A ring of motor magnets, 51 mm in bore and 27 mm long, has to be carried on a 14 mm steel shaft, made 0.03 mm oversize for a press fit, with a key, 3 mm wide and 8 mm long, that stands 1.2 mm proud. The shaft has a collar, 17 mm across; counted from the face on which the hub stops, the magnets reach 18 mm to the rear and 9 mm to the front. A fixed boss, up to 40 mm across, comes from the rear to 11 mm from that face, and another, 27 mm across, begins 2 mm in front of it. The motor gives 6.7 N m at peak and turns at 1,600 rpm, with quick reversals, so low inertia matters. Twelve hubs a year.

Only 11 mm of length is free near the shaft, but the magnets need a longer seat. So the hub is a short spoked wheel with a thin sleeve that runs back over the fixed boss.

The seat is 18 mm long. The bond there carries only 6.7 / 0.0255 = 263 N over 2,900 mm², about 0.1 MPa, so the front 9 mm of the magnets can overhang. A 1 mm lip at the rear sets their place.

The key is the harder spot. If it took all the torque, 0.96 kN would press on about 5 x 1.2 mm, or 160 MPa. I choose 7075 for that, and press the hub on the shaft as well. The keyway lies under one of the five spokes.

The hub is turned, milled through between its 3 mm spokes, and broached. The sleeve is 1.5 mm thick, which keeps mass off the large radius.

The model, in CadQuery:

```python
"""Rotor hub. Its axis is z, which points to the front; the face on which it stops is z = 29."""

import math
import cadquery as cq

PLAY = 0.04  # off the sleeve's outside diameter, so that it enters the magnets
LEAD = 0.4  # lead-in chamfer
MOTOR_STACK = 23
MOTOR_BORE = 51
STATOR_Z = 13
STATOR_END = STATOR_Z + MOTOR_STACK
ROTOR_Z, ROTOR_END = STATOR_Z - 2, STATOR_END + 2
SEAT_D = 14
HUB_Z, HUB_END, HUB_BOSS_R, HUB_RIM_R, SPOKE_W = 19, 29, 10, 24, 3
KEY = 3
KEYWAY_DEEP = 1.4


def chamfered(profile):
    """Corners of a turned profile; a third number breaks that corner by so much."""
    points = []
    for k, (r, z, *size) in enumerate(profile):
        for other in (profile[k - 1], profile[(k + 1) % len(profile)]) if size else ():
            length = math.dist((r, z), other[:2])
            points.append((r + (other[0] - r) * size[0] / length, z + (other[1] - z) * size[0] / length))
        points += [] if size else [(r, z)]
    return points


def spoked(z, depth, inner, outer, count, width):
    """The windows between the spokes of a wheel; the first spoke lies along x."""
    plane = cq.Workplane("XY", origin=(0, 0, z))
    spokes = plane.polarArray(outer, 0, 360, count).rect(1.5 * outer, width).extrude(depth)
    return plane.circle(outer).circle(inner).extrude(depth).cut(spokes).edges("|Z").fillet(3.2)


HUB = [(SEAT_D / 2, HUB_Z, LEAD), (HUB_RIM_R, HUB_Z), (HUB_RIM_R, ROTOR_Z - 1), (27, ROTOR_Z - 1), (27, ROTOR_Z), ((MOTOR_BORE - PLAY) / 2, ROTOR_Z),
       ((MOTOR_BORE - PLAY) / 2, HUB_END, LEAD), (SEAT_D / 2, HUB_END, 0.6)]

keyway = cq.Workplane("XY").box(SEAT_D / 2 + KEYWAY_DEEP, KEY, ROTOR_END, centered=(False, True, False))

hub = (
    cq.Workplane("XZ")
    .polyline(chamfered(HUB))
    .close()
    .revolve(360, (0, 0), (0, 1))
    .cut(spoked(HUB_Z, HUB_END - HUB_Z, HUB_BOSS_R, HUB_RIM_R - 0.5, 5, SPOKE_W))
    .cut(keyway)
)

result = hub
```
